This roof closes the top of an indoor control cabinet on a charging robot, one a year, and gives the door's seal a face to press on. The cabinet's bent wall is 600 mm wide and 332 mm deep, with front flanges that leave a 572 mm opening, and the roof is welded to it. Measured from the roof's outside, the 8 mm wide seal is centred 9.5 mm down, an M4 door screw enters a press-in nut 24 mm down and 200 mm from the middle, and on the same side an antenna with an M10 stud stands 22 mm from both the side and the back.

Sheet steel is the natural choice for a part that is welded to a sheet wall. I use 1.5 mm DC01, laser cut with all its holes and bent once.

That bend makes the front sill. It hangs 32 mm down, enough for the seal at the top and the nut below it with metal to spare. At 571 mm it fits between the wall's flanges with 0.5 mm each side. Small reliefs, 2 mm beyond each end of the bend, let the sill fold without tearing the corners; they are welded shut with the seams.

The top is a plain 600 × 332 mm rectangle that lies on the wall's upper edges, so nothing has to fit inside the wall on three sides. Its corners are rounded 3 mm to follow the wall's bends. The antenna gets a 10.5 mm hole and the M4 nut a 5.4 mm one.

CAD program (OpenSCAD, mm):

```openscad
// Cabinet roof.

$fn = 96;

CABINET = 600;
SHELL_DEEP = 332;
SHEET_T = 1.5;
SHEET_R = 1.5;
RETURN_W = 14;
SILL_H = 32;
LOCK_AT = [-200, 276];
ANTENNA_AT = [-278, 22];
eps = 0.01;

function arc(centre, r, from, to, steps = 24) =
    [for (i = [0:steps])
        let (a = from + (to - from) * i / steps)
        centre + r * [cos(a), sin(a)]];

// The sill and its lap on the sheet, bent around one centre.
module sill_section() {
    bend = SHEET_R + SHEET_T;
    centre = [bend, SHELL_DEEP - bend];
    polygon(concat(
        [[SILL_H, SHELL_DEEP]],
        arc(centre, bend, 90, 180),
        [[0, SHELL_DEEP - 20], [SHEET_T, SHELL_DEEP - 20]],
        arc(centre, SHEET_R, 180, 90),
        [[SILL_H, SHELL_DEEP - SHEET_T]]
    ));
}

// Drawn upside down: the outside lies at Y = 0, and the sill is bent towards +Y, which is down on the cabinet.
module cabinet_lid() {
    sill = CABINET - 2 * RETURN_W - 1;
    corner = SHEET_R + SHEET_T;

    difference() {
        translate([0, SHEET_T, 0])
            rotate([90, 0, 0])
                linear_extrude(SHEET_T)
                    offset(r = corner) offset(delta = -corner)
                        translate([-CABINET / 2, 0])
                            square([CABINET, SHELL_DEEP]);
        translate([-sill / 2 - 2, -eps, SHELL_DEEP - 5])
            cube([sill + 4, SHEET_T + 2 * eps, 5 + eps]);
    }
    rotate([90, 0, 90])
        linear_extrude(sill, center = true)
            sill_section();
}

difference() {
    cabinet_lid();
    // Antenna
    translate([-ANTENNA_AT[0], -eps, ANTENNA_AT[1]])
        rotate([-90, 0, 0])
            cylinder(d = 10.5, h = SHEET_T + 2 * eps);
    // Lock
    translate([-LOCK_AT[0], CABINET / 2 - LOCK_AT[1], SHELL_DEEP - SHEET_T - eps])
        cylinder(d = 5.4, h = SHEET_T + 2 * eps);
}
```
